A pulley with its bearings slides into its housing from one side, and this part shuts it in. From the housing's outer face inward there is a recess 72 mm across and 3 mm deep, with four M3 threads on a 63 mm circle in its floor, then a 55 mm bore, and at 6 mm the face of the bearing, whose standing outer ring begins at 50 mm diameter. The 35 mm hub turns in the middle and ends 4 mm inside. A motor flange may be bolted flat over this side, centred by a 37 mm spigot up to 3.5 mm long. Axial forces are small. 800 a year are required.

The flange must lie flat, so nothing may stand proud. The disc is 3 mm thick, fills the recess flush, and takes countersunk M3 screws. At 71.8 mm it has play in the recess on purpose: its place is set by a spigot of 54.94 mm in the bearing bore, only 0.06 mm loose. That makes the cap's own 37 mm hole true to the pulley, so it can centre the motor flange. It also leaves 1 mm round the turning hub.

The spigot brings the length to 5.7 mm and stops 0.3 mm short of the bearing, so the screws never squeeze the bearing endways. Inside 49 mm its face is set back by 1 mm, which keeps it off the inner ring and lets only the outer ring touch. All these faces are round, so the cap is turned from 6061 tube and drilled afterwards.

The part in build123d (millimetres):

```python
"""Bearing cap."""

from build123d import *

CLEARANCE = {3: 3.4, 4: 4.5, 5: 5.5, 6: 6.6}
COUNTERSINK = {3: 6.72, 4: 8.96, 6: 13.44}  # for ISO 10642
LEAD_IN = 0.5
TEETH_W = 17
FLANGE_L = 10
BEARING_D = 55
BEARING_W = 10
BOX_W = 69
HUB_HOLE = 37  # H7: centres a motor flange whose spigot is up to 3.5 long
BEARING_RELIEF_D, BEARING_RELIEF = 49, 1
CAP_D, CAP_T, CAP_PLAY, CAP_FLOAT, CAP_FIT = 72, 3, 0.2, 0.3, 0.06
CAP_PCD = 63
BEARING_X = TEETH_W / 2 + FLANGE_L  # inner face of a bearing
SEAT_X = BEARING_X + BEARING_W
CAP_L = BOX_W / 2 - SEAT_X - CAP_FLOAT


def half_section(points):
    """The (r, z) section of a turned piece."""
    with BuildSketch(Plane.XZ) as section:
        Polygon(*points, align=None)
    return section.sketch


rim, spigot = (CAP_D - CAP_PLAY) / 2, (BEARING_D - CAP_FIT) / 2
with BuildPart() as part:
    revolve(half_section([
        (HUB_HOLE / 2, LEAD_IN), (HUB_HOLE / 2 + LEAD_IN, 0), (rim, 0), (rim, CAP_T), (spigot, CAP_T), (spigot, CAP_L - LEAD_IN),
        (spigot - LEAD_IN, CAP_L), (BEARING_RELIEF_D / 2, CAP_L), (BEARING_RELIEF_D / 2, CAP_L - BEARING_RELIEF),
        (HUB_HOLE / 2, CAP_L - BEARING_RELIEF)]), Axis.Z)
    with Locations(Rot(180, 0, 0)), PolarLocations(CAP_PCD / 2, 4, 45):
        CounterSinkHole(CLEARANCE[3] / 2, COUNTERSINK[3] / 2, CAP_T, 90)

result = part.part
```
